A robot's waist turns ±170° about a hollow reducer, and its cables rise through the middle. Design the fixed tube that keeps them away from the gears and keeps the gears' grease in.

Heights count upward from the underside of the reducer's fixed carrier. The carrier has a 62 mm bore, smooth for the first 34 mm, and four M4 threads on a 76 mm circle in its underside. Below it the base leaves a hole about 98 mm across. From 34 to 111 mm, rotating parts with a 62 mm bore surround the tube. A 58 x 72 x 8 lip seal in the turning housing runs on the tube between 113.5 and 121.5 mm.

The cable bundle is about 23 mm thick, greased, and twists as the waist turns. Grease must not leak past the carrier either. Yearly need: 300.

The seal sets the outside at 58 mm, which also leaves 2 mm to the rotating bores. A 3 mm wall gives a 52 mm bore, so the 23 mm bundle has ample room to twist. The tube ends at 128 mm, 6.5 mm past the seal. It goes in from the gears' side, against the lip, and a 1 mm chamfer there would be too small to lead the lip on: it would narrow the end to 56 mm, where a 58 mm seal needs about 54 mm. So the end tapers to 54 mm, at 30° to the axis over the last 3.5 mm, and the full 58 mm still runs 3 mm past the seal. The chamfer inside that end is only 0.5 mm, so that a rim of 0.5 mm is left.

It is turned in one piece from hollow C45 bar, drilled in a jig and blackened; steel wears less under the lip than aluminium would. At the foot, a spigot of 61.96 mm centres it in the carrier over 12 mm. A groove 2.7 mm wide holds an O-ring of 2 mm cord, squeezed by a fifth, which closes the lower way out for grease.

The 88 mm flange is 5 mm thick, takes four M4 and fits the hole in the base. Where the cables enter, the bore has a 2 mm chamfer, so they don't rub on a sharp edge.

CAD program (FreeCAD, mm):

```python
"""Cable tube."""

import math
import FreeCAD as App
import Part
from FreeCAD import Vector

LEAD_IN = 0.5
PLAY = 0.04  # a spigot is this much under its H7 bore
CLEAR = {3: 3.4, 4: 4.5, 5: 5.5, 6: 6.6, 8: 9, 10: 11, 12: 13.5, 16: 18}

J1_GEAR_BORE = 62
GROOVE_W = 2.7
GROOVE_DEEP = 1.6
TUBE_SEAL = (58, 72, 8)
TUBE_BORE, TUBE_LENGTH, TUBE_SPIGOT, TUBE_FLANGE = 52, 128, 12, (88, 5)
TUBE_SCREWS = (76, 4, 4, 45)  # pcd, count, size, start
TUBE_LEAD = (54, 3.5)  # the taper that leads the seal's lip on: diameter at the tube's end, length


def polar(radius, angle, z=0):
    return Vector(radius * math.cos(math.radians(angle)), radius * math.sin(math.radians(angle)), z)


def broken(profile):
    """A profile of (diameter, height) or (diameter, height, chamfer), with its chamfers drawn out."""
    points = []
    for before, (d, z, *size), after in zip(profile[-1:] + profile[:-1], profile, profile[1:] + profile[:1]):
        for other in (before, after) if size else ():
            share = size[0] / math.hypot((other[0] - d) / 2, other[1] - z)
            points.append((d + (other[0] - d) * share, z + (other[1] - z) * share))
        points += [] if size else [(d, z)]
    return points


def turned(profile):
    """Revolves a closed profile about the Z axis."""
    points = [Vector(d / 2, 0, z) for d, z in broken(profile)]
    face = Part.Face(Part.makePolygon(points + points[:1]))
    return face.revolve(Vector(0, 0, 0), Vector(0, 0, 1), 360)


def grooved(d, groove):
    floor, z0, z1 = groove
    return [(d, z0), (floor, z0), (floor, z1), (d, z1)]


TUBE_GROOVE = (J1_GEAR_BORE - 2 * GROOVE_DEEP, (TUBE_SPIGOT - GROOVE_W) / 2, (TUBE_SPIGOT + GROOVE_W) / 2)
CABLE_TUBE = [
    (TUBE_BORE, -TUBE_FLANGE[1], 2),
    (TUBE_FLANGE[0], -TUBE_FLANGE[1], LEAD_IN),
    (TUBE_FLANGE[0], 0),
    (J1_GEAR_BORE - PLAY, 0),
    *grooved(J1_GEAR_BORE - PLAY, TUBE_GROOVE),
    (J1_GEAR_BORE - PLAY, TUBE_SPIGOT, LEAD_IN),
    (TUBE_SEAL[0], TUBE_SPIGOT),
    (TUBE_SEAL[0], TUBE_LENGTH - TUBE_LEAD[1]),
    (TUBE_LEAD[0], TUBE_LENGTH),
    (TUBE_BORE, TUBE_LENGTH, LEAD_IN),
]

piece = turned(CABLE_TUBE)

# flange screws
pcd, count, size, start = TUBE_SCREWS
holes = [
    Part.makeCylinder(CLEAR[size] / 2, TUBE_FLANGE[1] + 0.5, polar(pcd / 2, start + k * 360 / count, -TUBE_FLANGE[1]))
    for k in range(count)
]

result = piece.cut(holes)
Part.show(result)
```
